First bone of a robotic hand's little finger; 1,000 a year. Datum is the knuckle axis: y to the back, z to the tip, finger open.
- Knuckle block and next bone, each 10 mm wide, turn on 3 mm pins at (0, 0) and (0, 31).
- Two steel bars, 6 mm over their outsides, cross inside from (2.8, 7.0) on the knuckle to (−6.5, 34.5) on the next bone. The knuckle's 2 mm pin is pressed in from +x with this bone in place.
- A drive link with a 6.2 mm wide, 4.6 mm round head pulls a 2 mm pin at (−9.2, 7.7). Its other end is locked at (−9, −8.3) while the finger is open; drawn down to (−9, −25.1), it folds the finger 90°.
- Struck from behind, the finger must still fold at least 35°, and return.
- A return spring coiled round the knuckle axis needs a rest for its leg, which leaves the coil at (1.9, 4.1) toward the front and tip.
- Load: 75 N on the next bone, 300 N at the drive pin.
- The neighbouring finger's axis is 18 mm away.

The bone is a hollow shell with forks at both ends, rounded outside because people touch it. Milling that takes long, so I die-cast it in A380. The two halves part front to back, and a slide forms the tunnel from the upper end. Walls have 1.5° of draft. Pivot bores and slots are machined afterwards.

A mouth in the front, 6.8 mm wide, lets the drive link swing through as it folds the finger 90°. The fold under a blow comes from a curved slot, 2.3 mm wide, in both cheeks. A pull holds the drive pin at its lower end, and a blow lets the pin run up to (−5.2, 14.8), which frees 45°. About 1.2 mm more slot would bring the drive link's head against the steel bars.

At 14 mm wide, the bone leaves forks of 10.4 mm for the 10 mm neighbours. The cheeks bear the drive pin over about 2.5 mm each: 300 N gives roughly 30 MPa. A cast 2.2 mm bar carries the spring's leg. A 2.3 mm hole in the +x cheek lets the knuckle's pin through. The flanks are drawn in 1 mm at the waist.

The part in build123d (millimetres):

```python
"""Short proximal link."""

import math
from build123d import *

PRESS = 0.02
CAST_DRAFT = 1.5
SHUT_OFF = 3
SHORT_PROXIMAL = 31
FINGER_W = 14
FORK_W = 10.4
CHANNEL_W = 6.8
PIVOT_D = 3
PIN_D = 2
PIN_RUN = PIN_D + 0.05
HEAD_D = 4
CRANK, CRANK_ANGLE, SLOT_W, SLOT_PATH = 12, 140, 2.3, [(-8.7, 9.4), (-6.8, 13), (-3.6, 16)]
SHORT_SLOT_PATH = [*SLOT_PATH[:2], (-5.2, 14.8)]  # the little finger's slot ends before the drive link meets its cross links
SCOOP, SCOOP_R, BACK_GAP, KNUCKLE_EAR, JOINT_EAR, BOSS_R = 11.3, 5.5, 3.2, 4, 3.4, 2.8
PROXIMAL_ROOT, PROXIMAL_END, PROXIMAL_R, PROXIMAL_EDGE = (-13.9, 5.6), (-10.2, 4), (5.2, 2), 0.5  # front and back
WAIST, WAIST_AT = 1, 14  # each flank is drawn in so far, this far under the middle joint
WINDOW_TOP, WINDOW_W, WINDOW_R, WINDOW_BROW, MOUTH = 18.2, 6, 0.8, 2.8, (-10.6, 12.4)  # the square window, and the inner corner of the mouth under it
TUNNEL, TUNNEL_W, TUNNEL_R = (-9.5, 2.25), 8, (3.4, 0.8)  # front and back
WIRE_D = 0.7
COIL_R = 4.5
COIL_SWEEP = 8 * 360 + 65
BAR_D = 2.2
BAR_AT = 6.5


def polar(r, angle, about=(0, 0)):
    return about[0] + r * math.cos(math.radians(angle)), about[1] + r * math.sin(math.radians(angle))


DRIVE_PIN = polar(CRANK, CRANK_ANGLE)
LINK_ROOT = polar(7.5, 68)
SPRING_BAR = polar(BAR_AT, COIL_SWEEP + 90, polar(COIL_R + (WIRE_D + BAR_D) / 2, COIL_SWEEP))
TO_X = Rot(0, 90, 0)
TO_FRONT = Rot(90, 0, 0)
FAR = 200


def slab(x, y, z):
    return Solid.make_box(x[1] - x[0], y[1] - y[0], z[1] - z[0], Plane((x[0], y[0], z[0])))


def wide(width):
    return -width / 2, width / 2


def rise(run, angle):
    return run * math.tan(math.radians(angle))


def belt(*discs):
    """The outline drawn tight round discs (centre, radius), taken anticlockwise; a negative radius is a hollow."""
    runs = []
    for (a, ra), (b, rb) in zip(discs, discs[1:] + discs[:1]):
        side = math.degrees(math.atan2(b[1] - a[1], b[0] - a[0]) - math.acos((ra - rb) / math.dist(a, b)))
        runs.append((side, polar(ra, side, a), polar(rb, side, b)))
    edges = []
    for (centre, r), (before, _, start), (after, end, onward) in zip(discs, runs[-1:] + runs, runs):
        turn = (after - before) % 360 - 360 * (r < 0)
        edges += [Edge.make_three_point_arc(start, polar(r, before + turn / 2, centre), end)] if r else []
        edges.append(Edge.make_line(end, onward))
    return Face(Wire(edges))


def across(face, width):
    """A side view (y, z), drawn out evenly to both sides."""
    return Solid.extrude(Plane.YZ.offset(-width / 2) * face, (width, 0, 0))


def flared(width, y, draft):
    """A gap that has this width at y, and opens toward the back; with negative draft, toward the front."""
    with BuildPart() as gap:
        with BuildSketch():
            Polygon(*[(side * (width / 2 + rise(run, draft)), y + run) for side in (1, -1) for run in wide(60)[::side]], align=None)
        extrude(amount=FAR, both=True)
    return gap.part


def cross_hole(at, d):
    return across(Face(Wire.make_circle(d / 2, Plane((*at, 0)))), FAR)


def proximal_section(z, length):
    """Round in front and drawn in at the waist; the flanks fall away from the parting line at y = 0."""
    waist, seat = length - WAIST_AT, HEAD_D / 2
    off = min(max((waist - z) / (waist - seat), (z - waist) / (WAIST_AT - seat)), 1)
    half = FINGER_W / 2 - WAIST * math.cos(math.pi / 2 * off) ** 2
    front, back = (a + (b - a) * (z + 5) / (length + 10) for a, b in zip(PROXIMAL_ROOT, PROXIMAL_END))
    corners = [(front + PROXIMAL_R[0], PROXIMAL_R[0]), (0, 0), (back - PROXIMAL_R[1], PROXIMAL_R[1])]
    return Pos(0, 0, z) * belt(*[((side * (half - r - rise(abs(y), CAST_DRAFT)), y), r) for side in (1, -1) for y, r in corners[::side]])


def proximal_rooms(length):
    """The hollows that open to the front, to the back and upward."""
    floor, fork, top = length / 2 + 1.5, length - BACK_GAP, min(WINDOW_TOP, length - SCOOP - WINDOW_BROW)
    low = MOUTH[1] - 2 * WINDOW_R
    with BuildPart() as front:  # the mouth opens into the window: the drive link swings through both when the finger folds
        with BuildSketch(Plane.XZ.offset(-TUNNEL[0] - 1)), Locations((0, (low + top) / 2)):
            RectangleRounded(WINDOW_W, top - low, WINDOW_R)
        extrude(amount=8, taper=-CAST_DRAFT)
        brow = [((y, MOUTH[1] + rise(MOUTH[0] - y, SHUT_OFF)), 0) for y in (SPRING_BAR[0], -20)]
        add(across(belt(*brow, ((-20, -8), 0), ((SPRING_BAR[0], -7), 0)), FAR) & flared(CHANNEL_W, SPRING_BAR[0], -CAST_DRAFT))
    with BuildPart() as back:  # the channel for the links, and the fork for the knuckle
        add(across(belt(((MOUTH[0], 5), 0), ((12, 0), 0), ((12, floor + rise(12 - TUNNEL[1], SHUT_OFF)), 0),
                        ((TUNNEL[0] + 0.2, floor - rise(TUNNEL[1] - TUNNEL[0], SHUT_OFF)), 0), (MOUTH, 0)), FAR) & flared(CHANNEL_W, SPRING_BAR[0], CAST_DRAFT))
        add(across(belt(((-7, 3.3), 0), ((-7, -5), 0), ((12, -6), 0), ((12, 10.8), 0), (LINK_ROOT, BOSS_R + 0.6)), FAR) & flared(FORK_W, -COIL_R, CAST_DRAFT))
    with BuildPart() as tunnel:  # it widens into the fork of the middle joint
        for z, width in ((floor - 1, TUNNEL_W), (fork, FORK_W), (fork + 30, FORK_W + 2 * rise(30, CAST_DRAFT))):
            with BuildSketch(Plane.XY.offset(z)) as section:
                with Locations((0, sum(TUNNEL) / 2)):
                    Rectangle(width, TUNNEL[1] - TUNNEL[0] + 2 * rise(z - floor, CAST_DRAFT))
                for end, r in zip((0, -1), TUNNEL_R):
                    fillet(section.vertices().group_by(Axis.Y)[end], r)
        loft(ruled=True)
        add(TO_FRONT * flared(FORK_W, fork, CAST_DRAFT) & slab(wide(FAR), (0, 8), (fork, fork + 30)))
    return front.part, back.part, tunnel.part


def proximal_casting(length):
    lip = length - SCOOP
    with BuildPart() as casting:
        loft([proximal_section(-5 + k * (length + 10) / 16, length) for k in range(17)])
        side = belt(((0, 0), KNUCKLE_EAR), ((-2, 10), 8), ((-3.2, length - 8), 8), ((0, length), JOINT_EAR), ((-9.6, lip + SCOOP_R), -SCOOP_R), ((-16, lip - 1.5), 0),
                    ((-16, 8.5), 0), ((-9.5, 6.8), 3), ((-6.2, 1.5), -2))
        add(across(side, FAR), mode=Mode.INTERSECT)
        rim = [edge for edge in casting.edges() if all(side.outer_wire().distance_to((p.Y, p.Z)) < 0.01 for p in edge.positions((0.3, 0.6)))]
        fillet([edge for edge in rim if edge.geom_type != GeomType.LINE], PROXIMAL_EDGE)
        for room in proximal_rooms(length):
            add(room, mode=Mode.SUBTRACT)
        with Locations(Pos(0, *SPRING_BAR) * TO_X):  # the spring's long leg bears on this bar
            Cylinder(BAR_D / 2, CHANNEL_W + 1)
    return casting.part


length = SHORT_PROXIMAL
slot = SHORT_SLOT_PATH

with BuildPart() as link:
    add(proximal_casting(length))
    with BuildSketch(Plane.YZ):  # struck from behind, the finger folds and the drive pin runs freely up this slot; the spring brings it back to the lower end
        SlotArc(Edge.make_three_point_arc(*slot), SLOT_W)
        add(belt((DRIVE_PIN, PIN_RUN / 2), (slot[0], SLOT_W / 2 - PRESS)))  # it widens from the reamed seat on, without a throat
    extrude(amount=FAR, both=True, mode=Mode.SUBTRACT)
    add([cross_hole((0, z), PIVOT_D) for z in (0, length)], mode=Mode.SUBTRACT)
    with Locations(Pos(FINGER_W / 2, *LINK_ROOT) * TO_X):  # the anchor pin is pressed in through this wall
        Hole(SLOT_W / 2, FINGER_W / 2)

result = link.part
```
